- Holds up the rear of a quadcopter's battery deck and carries the video antenna's socket.
- Datum: centre line at the top of the lower plate, x to the right seen from behind, y up.
- Lower plate: M3 screws enter from below at x = ±11.6 mm. The plate ends 3.2 mm behind their axes.
- Deck: its underside is at y = 22.5 mm, with M3 screws from above, also at x = ±11.6 mm. Each screw reaches 6 mm into this part.
- Antenna socket: 1/4-36 SMA, 6.5 mm hole, with a collar 8 mm across flats outside and its nut inside. It must not turn when an antenna is screwed on.
- Two battery wires, 3.5 mm each, pass out to the rear.
- Load: half of a 12 N battery load, and crashes.
- Quantity: 500 a year.

Screws come in from both ends, so this part needs two legs with real threads. It is milled from 7075-T6 and anodised. Each leg is 6.3 x 5 mm, which leaves 1.0 mm of metal at the thinnest side of an M3 thread. Threads are 7 mm deep for screws that enter 6 mm. The 5 mm depth keeps the rear face inside the plate's edge.

A crossbar 4.6 mm high joins the legs into an H. Above it a web 2 mm thick carries the antenna hole, in a recess open to the rear. The hole's centre is 4.1 mm above the crossbar, so one flat of the 8 mm collar rests on the bar with 0.1 mm of play and can't turn. The nut has a flat face inside.

Beside the web a gap 5.9 mm wide and 9.3 mm high passes the two wires, one above the other.

CAD program (build123d, mm):

```python
"""Tail support."""

import math
from build123d import *

def polar(radius, angle, about=(0, 0)):
    return about[0] + radius * math.cos(math.radians(angle)), about[1] + radius * math.sin(math.radians(angle))


TAIL_T = 5
BAY_HEIGHT = 22.5
RELIEF_R = 1.1  # inside corners, for a 2 mm cutter
M3 = 3
M3_PILOT = 2.5
PILOT_EXTRA = 0.8
LEAD_IN = 0.3
TAIL_Y = 11.6
LEG_IN, LEG_OUT, BAR_LOW, BAR_HIGH, WEB_T, WEB_EDGE = 8.2, 14.5, 8.6, 13.2, 2, -2.3
ANTENNA_D, SMA_AF, SMA_PLAY = 6.5, 8, 0.1
ANTENNA_AT = (2.5, BAR_HIGH + SMA_PLAY + SMA_AF / 2)  # the web closes over the hole
LEG_THREAD = 7
GAP_R = 1.6
TAIL_OUTLINE = [
    (LEG_OUT, 0, 0), (LEG_OUT, BAY_HEIGHT, 0), (WEB_EDGE, BAY_HEIGHT, 0),
    (WEB_EDGE - GAP_R, BAR_HIGH + GAP_R, -GAP_R), (GAP_R - LEG_IN, BAR_HIGH + GAP_R, -GAP_R),  # way for the battery lead
    (-LEG_IN, BAY_HEIGHT, 0), (-LEG_OUT, BAY_HEIGHT, 0), (-LEG_OUT, 0, 0), (-LEG_IN, 0, 0),
    (-LEG_IN, BAR_LOW, 0), (LEG_IN, BAR_LOW, 0), (LEG_IN, 0, 0)]
TAIL_RELIEFS = [(side * (LEG_IN - 1), BAR_LOW - 0.4) for side in (1, -1)]


def profile(rounds):
    """The sketch inside an outline: its rounds, joined by their common tangents."""
    runs = []
    for (xa, ya, ra), (xb, yb, rb) in zip(rounds, rounds[1:] + rounds[:1]):
        lean = math.asin(round((ra - rb) / math.hypot(xb - xa, yb - ya), 9))
        outward = math.degrees(math.atan2(yb - ya, xb - xa) + lean) - 90
        runs.append((polar(ra, outward, (xa, ya)), polar(rb, outward, (xb, yb)), outward))
    with BuildSketch() as sketch:
        with BuildLine():
            for (_, _, radius), (_, arrive, before), (leave, end, _) in zip(rounds, runs[-1:] + runs, runs):
                if radius:
                    TangentArc(arrive, leave, tangent=polar(1, before + 90))
                if math.dist(leave, end) > 1e-6:
                    Line(leave, end)
        make_face()
    return sketch.sketch


def tail_sketch():
    with BuildSketch() as sketch:
        add(profile(TAIL_OUTLINE))
        with Locations(*TAIL_RELIEFS):
            Circle(RELIEF_R, mode=Mode.SUBTRACT)
    return sketch.sketch


def tail_recess():
    """Room for the antenna socket's collar, between the legs and above the crossbar."""
    with BuildSketch() as sketch:
        with Locations((0, BAR_HIGH)):
            RectangleRounded(2 * LEG_IN, BAY_HEIGHT, GAP_R, align=(Align.CENTER, Align.MIN))
    return sketch.sketch


with BuildPart() as support:
    extrude(tail_sketch(), amount=TAIL_T)
    with BuildSketch(Plane.XY.offset(WEB_T)):
        add(tail_recess())
    extrude(amount=TAIL_T, mode=Mode.SUBTRACT)
    with Locations(ANTENNA_AT):
        Hole(ANTENNA_D / 2)
    for y, way in ((0, -1), (BAY_HEIGHT, 1)):
        with Locations(*[Plane((x, y, TAIL_T / 2), z_dir=(0, way, 0)) for x in (TAIL_Y, -TAIL_Y)]):
            CounterSinkHole(M3 / 2, M3 / 2 + LEAD_IN, LEG_THREAD, 90)
            Hole(M3_PILOT / 2, LEG_THREAD + PILOT_EXTRA)

result = support.part
```
